In a single-vane hydraulic actuator this fixed wall parts the high side from the low side and stops the vane at both ends of its 270° swing. About the shaft axis and the chamber's middle, it fits between an 8 mm hub and a 17.2 mm bore, with floors at ±4.6 mm, and sits on two 2 mm pins at 7 mm radius and ±18°; a 3 mm thick vane with 1.6 mm root fillets comes to rest at ±45°, and oil enters at the bore through 1.2 mm holes at ±33°, 3 mm toward one floor. The oil pushes with up to 127 N on one flank, the vane presses on a stop with up to 0.8 N m, and a rubber loop all round needs a groove 1.4 mm wide whose floor lies 0.93 mm from the surrounding walls, with 0.5 mm corners; make 400 a year.

The flanks run parallel to the vane's faces at ±45°, so it lands flat and not on an edge. At 0.8 N m the force on a stop is about 130 N, which aluminium 6061-T6 bears easily.

If a flank touched all over, oil couldn't get behind a resting vane. So from 5.8 mm radius outward it is cut back on both sides of a 2.4 mm pad in the middle, which also opens the way from the oil hole.

The nose corners have a 1.7 mm radius to clear the vane's 1.6 mm root. The wall stands 0.1 mm off the hub and 0.05 mm off the bore, and is 0.1 mm shorter than the chamber; the rubber closes those gaps. Pin holes of 2.02 mm slide over the pins and leave about 0.45 mm to the seal groove.

The piece is too small to grip, so it is milled on a stub of bar and tumbled, which breaks the edges that the loop passes.

The part in CadQuery (millimetres):

```python
"""Barrier. The fixed wall between the two chambers, about the shaft's axis; the pads on its flanks are the stops"""

import math
import cadquery as cq

EDGE = 0.2  # broken edges
SWING = 270
BORE_D = 17.2
HUB_D = 8
CHAMBER_L = 9.2
RUN_GAP = 0.1  # at the vane's tip and the barrier's nose
END_GAP = 0.1  # between each floor and the vane
VANE_T = 3
STOP_ANGLE = (360 - SWING) / 2  # where the vane stands on either stop
BARRIER_ANGLE = 60
BARRIER_L = CHAMBER_L - END_GAP
BARRIER_IN_R = HUB_D / 2 + RUN_GAP
BARRIER_OUT_R = BORE_D / 2 - RUN_GAP / 2
BARRIER_NOSE_R = 1.7  # clears the vane's root
PAD_W = 2.4  # the stop in the middle of each flank; beside it, oil gets behind the vane
PIN_CIRCLE_R = 7
PIN_ANGLES = (18, -18)
PIN_HOLE_D = 2.02  # reamed in the barrier
GROOVE_W = 1.4
BARRIER_SEAL_H, BARRIER_SQUEEZE = 1.1, 0.17  # 15.5%; the slim loop stretches 41% over a wing of the barrier
BARRIER_GROOVE = BARRIER_SEAL_H - BARRIER_SQUEEZE
LOOP_CORNER_R = 0.5  # inside the loop, and on the floor of its groove


def polar(r, angle):
    return r * math.cos(math.radians(angle)), r * math.sin(math.radians(angle))


def barrier_core():
    """What the seal groove leaves of the barrier, as thick as the groove is wide."""
    return (
        cq.Workplane("XZ")
        .center((BORE_D + HUB_D) / 4, 0)
        .rect((BORE_D - HUB_D) / 2 - 2 * BARRIER_GROOVE, CHAMBER_L - 2 * BARRIER_GROOVE)
        .extrude(GROOVE_W / 2, both=True)
        .edges("|Y")
        .fillet(LOOP_CORNER_R)
    )


apex = VANE_T / 2 / math.sin(math.radians(STOP_ANGLE))
far_x, far_y = polar(BORE_D, STOP_ANGLE)
core = barrier_core()

barrier = (
    cq.Workplane("XY")
    .polyline([(apex, 0), (apex + far_x, -far_y), (apex + far_x, far_y)])
    .close()
    .extrude(BARRIER_L / 2, both=True)
    .intersect(cq.Workplane("XY").circle(BARRIER_OUT_R).extrude(BARRIER_L, both=True))
    .cut(cq.Workplane("XY").circle(BARRIER_IN_R).extrude(BARRIER_L, both=True))
    .edges("|Z")
    .edges("<X")
    .fillet(BARRIER_NOSE_R)
)

# oil recesses on both sides of each pad
recess = (
    cq.Workplane("XY")
    .workplane(offset=PAD_W / 2)
    .polyline([(0, 0), polar(BORE_D, BARRIER_ANGLE / 2), polar(BORE_D, STOP_ANGLE)])
    .close()
    .extrude(BARRIER_L)
    .mirror("XY", union=True)
)
barrier = barrier.cut(recess).cut(recess.mirror("XZ"))

# seal groove all round
groove = cq.Workplane("XY").box(BORE_D, GROOVE_W, CHAMBER_L, centered=(False, True, True)).cut(core)
barrier = barrier.cut(groove)

barrier = (
    barrier.copyWorkplane(cq.Workplane("XY", origin=(0, 0, BARRIER_L / 2)))
    .pushPoints([polar(PIN_CIRCLE_R, angle) for angle in PIN_ANGLES])
    .hole(PIN_HOLE_D)
)
barrier = (
    barrier.faces("<Z")
    .edges("%CIRCLE")
    .edges(cq.selectors.RadiusNthSelector(0))
    .chamfer(EDGE)  # this end goes over the pins
)

result = barrier
```
